Each leg of a small walking toy is moved by one of these, at 68 rpm. Take z outward along the shaft from the gearbox's middle. The steel shaft is a hexagon, 3 mm across flats with one corner missing, and ends at z 13.75; a gear on it ends at z 9.2. The gearbox's bearing bore is 7.16 mm and ends at its outer face, z 14. The leg's carrier, 3 mm thick with a 5.2 mm hole, runs at z 17.3 to 20.3 on a centre 2.2 mm from the shaft's, at 90° to the missing corner, and must be kept from sliding off. A held leg puts up to 0.17 N m on the shaft, which is 77 N across the throw; a push on the foot presses toward the gearbox with 50 N. 200,000 a year are needed, and they must not go on wrongly.

The bearing is a plain moulded bore, so I make the crank in acetal and let its own 7 mm hub be the journal. That saves a bush.

The keyed hole is 0.06 mm under the shaft's size, for a press fit, but the flats carry the torque. With the missing corner square to the throw, the same moulding turned over onto the shaft's far end stands opposed. The shaft meets the hole's floor, which sets the depth.

A web 11.4 mm across and 3 mm thick starts 0.2 mm clear of the gearbox, which stops it under the 50 N. The pin is 5 mm across and 3.3 mm long, so the carrier keeps 0.3 mm of play under a washer-head screw. With that screw's 1.7 mm hole, bending at the root is 77 N x 1.6 mm / 12.1 mm³ = 10 MPa, low for acetal. The gate is on the web's rim, away from both running surfaces.

The part in FreeCAD (millimetres):

```python
"""Crank. Its hub runs in the case, and is pressed on until the shaft meets its floor."""

import math
import FreeCAD as App
import Part
from FreeCAD import Vector

DRAFT = 0.7
SMALL_PILOT_D = 1.7
THROW = 2.2
PIN_D = 5
CARRIER_Z = 17.3
CARRIER_T = 3
PIN_END = CARRIER_Z + CARRIER_T + 0.2
CASE_HALF = 14
HEXAGON = 3
SHAFT_LENGTH = 27.5
JOURNAL_D = 7
HUB_END = 9.3
Z = Vector(0, 0, 1)


def polar(centre, radius, angle):
    return centre[0] + radius * math.cos(math.radians(angle)), centre[1] + radius * math.sin(math.radians(angle))


def peg(at, way, d, length, draft=DRAFT):
    """A boss, pin or cored hole, d across where it starts; it widens along its way by the draft."""
    grown = d / 2 + length * math.tan(math.radians(draft))
    return Part.makeCone(d / 2, grown, length, at, way) if draft else Part.makeCylinder(d / 2, length, at, way)


def shaft_corners(grow=0.0):
    """A hexagon without its corner on +y. Gear and cranks go on one way only, and the crank on the far end, being turned over, stands opposed.."""
    return [polar((0, 0), (HEXAGON + grow) / math.sqrt(3), angle) for angle in range(150, 450, 60)]


def shaft_lead_in(z, way, d):
    """A countersink that leads the shaft into its seat.."""
    return peg(Vector(0, 0, z), way, d, (d - 1.2) / 2, -45)


hub = Part.makeCylinder(JOURNAL_D / 2, CASE_HALF + 0.2 - HUB_END, Vector(0, 0, HUB_END))
hub = hub.makeChamfer(0.4, [min(hub.Edges, key=lambda e: e.CenterOfMass.z)])

carrier = Part.makeCylinder(THROW + PIN_D / 2 + 1, CARRIER_Z - CASE_HALF - 0.3, Vector(0, 0, CASE_HALF + 0.2))

pin = Part.makeCylinder(PIN_D / 2, PIN_END - CARRIER_Z + 0.1, Vector(THROW, 0, CARRIER_Z - 0.1))
pin = pin.makeChamfer(0.3, [max(pin.Edges, key=lambda e: e.CenterOfMass.z)])

crank = hub.fuse(carrier).fuse(pin).removeSplitter()

corners = [Vector(x, y, HUB_END) for x, y in shaft_corners(-0.06)]
seat = Part.Face(Part.makePolygon(corners + corners[:1])).extrude(Z * (SHAFT_LENGTH / 2 - HUB_END))
crank = crank.cut(seat)
crank = crank.cut(shaft_lead_in(HUB_END, Z, HEXAGON + 0.8))
crank = crank.cut(peg(Vector(THROW, 0, PIN_END), Z * -1, SMALL_PILOT_D, 5.6, 0))

result = crank
Part.show(result)
```
